The cover over a 3D printer's electrics is a 2.28 mm aluminium sheet, which a fitter lifts off by this part with the bed raised. It stands over a 5.5 mm hole near the middle of the sheet, and the underside is accessible while the cover is on the bench. With its fan the cover weighs up to 3.5 kg, so the pull is 35 N. In its lowest position the bed has a bar 10.7 mm above the sheet, and that bar's near edge lies 32 mm behind the hole's centre. Over the hole, in front of that bar, the bed's underside stays 39 mm above the sheet. Five are needed a year, for indoor use.

The grip is wide and flat. The knob is 22 mm high, so its top stands 11.3 mm above the underside of the bed's bar at its lowest; at 56 mm across it ends 4 mm in front of that bar, so its height is limited not by the bar but by the bed's underside, 39 mm above the sheet. That leaves 17 mm under the bed.

A neck 24 mm across and 16 mm high lifts the rim off the sheet, which leaves 16 mm of overhang all round. A fingertip is up to about 15 mm thick, so it goes right under the rim. A 4 mm neck would be some 11 mm too low: it would take only the edge of the fingertips, and lifting 35 N would be awkward. A 3 mm chamfer takes the edge off the top.

The M5 thread runs right through. An M5 x 12 screw from below passes a 1 mm washer and the sheet, and engages 8.7 mm, ending 13.3 mm below the top.

It is turned from aluminium bar, stem and thread first, then the top, and anodised.

The part in CadQuery (millimetres):

```python
"""Deck knob."""

import cadquery as cq

KNOB_D = 56
KNOB_H = 22
KNOB_STEM = 24
KNOB_NECK = 16  # lets a 15 mm fingertip under the rim

knob = (
    cq.Workplane("XY")
    .circle(KNOB_STEM / 2)
    .extrude(KNOB_NECK)
    .faces(">Z")
    .workplane()
    .circle(KNOB_D / 2)
    .extrude(KNOB_H - KNOB_NECK)
    .faces(">Z")
    .edges()
    .chamfer(3)
    .faces(">Z")
    .workplane()
    .hole(5)
)

result = knob
```
